- Side wall of a tracked robot's hull. It carries two track units and closes the hull between floor and top.
- Datum: ground level and the wall's mid-length; y along, z up.
- Track pivots: at y ±450, z 345. Each has a 230 mm flange with eight M14 threads on a 200 mm circle, the first level with the axis, and two 10 mm locating pins at 92.4 mm to either side and 38.3 mm below.
- Motor leads: 52 to 72 mm above each pivot, 26 mm to either side.
- Brake release screws: 45 mm to either side of each pivot, reached at the wall's inner face from under the floor.
- Welded on: floor, underside at z 370; top, upper face at z 560; strut posts with 22 mm spigots at y ±520, z 227; a 22 mm conduit at y 0, z 470; lifting bosses over the upper edge at z 572, out to y ±712.
- Stop lugs: 55 mm feet centred at y ±336, z 250. Each takes 13.6 kN along the wall, 32 mm off its face.
- Nothing below z 180. Mud and water outside.
- 60 a year.

The stop lugs set the thickness. Each brings 13.6 kN × 32 mm = 435 N m into the wall. If half goes to either side of a 55 mm foot, 10 mm plate sees 237 MPa; 8 mm would see 371 MPa, over the 355 MPa yield of S355.

The piece is flat, so a laser cuts the outline and a jig guides the drilling of the holes that locate. The lower edge drops to z 205 only round the pivots, 25 mm below the flanges, and rises to z 360 in the middle, just under the floor, to keep ground clearance.

Each pivot gets eight 15.5 mm clearance holes and two reamed 10 mm holes, so the pins place the flange and the bolts only clamp it. One 68 × 28 mm slot passes all the leads. Tapped M16 × 1.5 holes over the brake screws take sealing plugs. The posts and the conduit have 0.3 mm of play for welding. Both rims are broken by 0.3 mm, so that paint holds and hands stay whole.

The part in build123d (millimetres):

```python
"""Hull side, drawn flat: x is the brief's y, y is its z from the ground up, and z runs from the inner face outward."""

import math
from build123d import *

CLEAR = {3: 3.4, 4: 4.5, 5: 5.5, 6: 6.6, 8: 9, 10: 11, 12: 13.5, 14: 15.5, 16: 17.5, 20: 22}  # ISO 273
WELD_GAP = 0.3
EDGE_BREAK = 0.3  # filed at the bench on the cut edges of plates that are too large to tumble
PIVOT_Y, PIVOT_Z = 450, 345  # swing and sprocket axis; the front pair mirrors the rear
HULL_Y = 712
SIDE_T = 10
SIDE_TOP = 572
SIDE_EDGE = [(HULL_Y, SIDE_TOP), (645, 490, 40), (622, 290, 40), (560, 205, 60), (305, 205, 80), (210, 250, 80), (120, 360, 60)]
CONDUIT_D = 22
CONDUIT_Z = 470
DAMPER_HULL = (70, -118)
POST_SPIGOT = 22
FLANGE_PCD = 200
DOWELS = (202.5, 337.5)
DOWEL_D = 10
RELEASES = [(-45, 0), (45, 0)]  # the brake's release screws, behind plugs: for the workshop only, with the robot on blocks
LEAD_SLOT = (68, 28, 61)
DOWN = (Align.CENTER, Align.CENTER, Align.MAX)


def outline(corners):
    """A face from corners (x, y), or (x, y, radius) where the corner is rounded."""
    ends = []
    for before, corner, after in zip(corners[-1:] + corners[:-1], corners, corners[1:] + corners[:1]):
        at, radius = Vector(*corner[:2]), sum(corner[2:])
        back, on = (Vector(*before[:2]) - at).normalized(), (Vector(*after[:2]) - at).normalized()
        if radius:
            half = math.acos(back.dot(on)) / 2
            run = radius / math.tan(half)
            ends.append((at + back * run, at + (back + on).normalized() * (radius / math.sin(half) - radius), at + on * run))
        else:
            ends.append((at,))
    edges = [Edge.make_line(a[-1], b[0]) for a, b in zip(ends, ends[1:] + ends[:1])]
    face = Face(Wire(edges + [Edge.make_three_point_arc(*arc) for arc in ends if len(arc) == 3]))
    return face if face.normal_at().Z > 0 else -face


def mirrored(corners):
    return corners + [(-x, *rest) for x, *rest in corners[::-1]]


def polar(radius, degrees):
    return radius * math.cos(math.radians(degrees)), radius * math.sin(math.radians(degrees))


def circle_of(count, diameter, start=0):
    return [polar(diameter / 2, start + 360 * k / count) for k in range(count)]


def pair(dx, dy, middle=(0, 0)):
    return [(middle[0] + s * dx, middle[1] + s * dy) for s in (-1, 1)]


def drill(d, points, plane=Plane.XY, depth=None):
    """Holes through the piece, or down from the plane to a depth."""
    with Locations(plane), Locations(*points):
        if depth:
            Cylinder(d / 2, depth, align=DOWN, mode=Mode.SUBTRACT)
        else:
            Cylinder(d / 2, 4000, mode=Mode.SUBTRACT)


def break_edges(faces, size):
    """Chamfers the rim of the faces. With no size the piece stays as it is cut."""
    edges = [edge for face in faces for edge in face.edges()]
    if size:
        chamfer([edge for edge in edges if edges.count(edge) == 1], size)


edge = EDGE_BREAK

with BuildPart() as side:
    with BuildSketch():
        add(outline(mirrored(SIDE_EDGE)))
        with Locations(*pair(PIVOT_Y, 0, (0, PIVOT_Z + LEAD_SLOT[2]))):
            SlotOverall(*LEAD_SLOT[:2], mode=Mode.SUBTRACT)
    extrude(amount=SIDE_T)
    break_edges(side.faces().filter_by(Axis.Z), edge)
    for end in (-1, 1):
        pivot = Plane((end * PIVOT_Y, PIVOT_Z, 0))
        drill(CLEAR[14], circle_of(8, FLANGE_PCD), pivot)
        drill(DOWEL_D, [polar(FLANGE_PCD / 2, a) for a in DOWELS], pivot)
        drill(POST_SPIGOT + WELD_GAP, [(end * DAMPER_HULL[0], DAMPER_HULL[1])], pivot)
        drill(16, RELEASES, pivot)
    drill(CONDUIT_D + WELD_GAP, [(0, CONDUIT_Z)])

result = side.part
```
